We need a support for the small bevel gearbox that drives a capping machine's feed screw. Take the crossing of the gearbox's two shafts as the datum. The case is a 70 mm cube around it. Its front face, 35 mm forward of the datum, has four M6 threads, 12 deep, on a 48 mm square.

Below runs a stainless square tube, 60 × 60 × 3, parallel to the feed screw. Its top is 105 mm below the datum, and its centreline 45 mm forward. A cover post stands 23 mm in front of the gearbox's front face, so support and screw heads must fit in between.

The upright input shaft can bring 25 Nm before its limiter releases; the output then gives 5.6 Nm about the screw's axis. The area is splashed with water. We build 12 a year.

The gearbox face lies 10 mm behind the tube's centreline, so a flat plate standing on the tube can reach it without a bend. I cut it by laser from 8 mm stainless 304 and weld its foot to the tube.

It is 70 mm wide, like the case, and 140 mm high, which brings it level with the case's top. Four 6.6 mm holes sit on the 48 mm square, centred 105 mm above the foot.

The 25 Nm twists the plate: 3 × 25,000 / (70 × 8²) = 17 MPa. The 5.6 Nm bends it: 5,600 / (70 × 8² / 6) = 7.5 MPa. Both are low for 304.

An M6 × 16 screw passes the 8 mm plate and leaves 8 mm in the gearbox's thread. Plate and screw head together take 14 of the 23 mm in front.

CAD program (build123d, mm):

```python
"""Gearbox plate. The origin is the middle of its foot, in the face against the gearbox; y points up and z forward.
The crossing of the gearbox's shafts lies at (0, 105, -35)."""

from math import acos, sin, tan
from build123d import *

UP = (0, 0, 1)
CLEAR = {4: 4.5, 5: 5.5, 6: 6.6, 8: 9, 10: 11, 12: 13.5}


def grid(xs, ys):
    return [(x, y) for x in xs for y in ys]


def moved(points, by):
    return [(x + by[0], y + by[1]) for x, y in points]


FEED_Z = 1150
BEAM = 60
BEAM_Z = 985


def outline(points):
    """A face through (x, y) or (x, y, radius) corners."""
    edges, ends = [], []
    for before, here, after in zip(points[-1:] + points[:-1], points, points[1:] + points[:1]):
        p = Vector(*here[:2])
        if len(here) < 3 or not here[2]:
            ends.append((p, p))
            continue
        a, b = (Vector(*before[:2]) - p).normalized(), (Vector(*after[:2]) - p).normalized()
        half = acos(a.dot(b)) / 2
        ends.append((p + a * here[2] / tan(half), p + b * here[2] / tan(half)))
        edges.append(Edge.make_three_point_arc(ends[-1][0], p + (a + b).normalized() * here[2] * (1 / sin(half) - 1), ends[-1][1]))
    edges += [Edge.make_line(a[1], b[0]) for a, b in zip(ends, ends[1:] + ends[:1]) if (a[1] - b[0]).length > 1e-6]
    face = Face(Wire(edges))
    return face if face.normal_at().Z > 0 else -face


def prism(points, start, end, plane=Plane.XY, mode=Mode.ADD):
    """An outline on a plane, extruded from start to end along the plane's normal."""
    extrude(plane.offset(start) * outline(points), end - start, dir=plane.z_dir, mode=mode)


def block(xs, ys, zs, r=0, mode=Mode.ADD):
    prism([(xs[0], ys[0], r), (xs[1], ys[0], r), (xs[1], ys[1], r), (xs[0], ys[1], r)], *zs, mode=mode)


def facing(point, way):
    return Location(Plane(origin=point, z_dir=way))


def spots(points, z):
    return [p if len(p) == 3 else (*p, z) for p in points]


def pegs(d, points, z, length, way=UP, mode=Mode.ADD):
    with Locations(*[facing(p, way) for p in spots(points, z)]):
        Cylinder(d / 2, length, align=(Align.CENTER, Align.CENTER, Align.MIN), mode=mode)


def drill(d, points, z, depth, way=UP):
    """Plain holes, or holes tapped right through, from z along way."""
    pegs(d, points, z, depth, way, Mode.SUBTRACT)


with BuildPart() as part:
    block((-35, 35), (0, FEED_Z + 35 - BEAM_Z - BEAM), (0, 8), 2)
    drill(CLEAR[6], moved(grid((-24, 24), (-24, 24)), (0, FEED_Z - BEAM_Z - BEAM)), 0, 8)

result = part.part
```
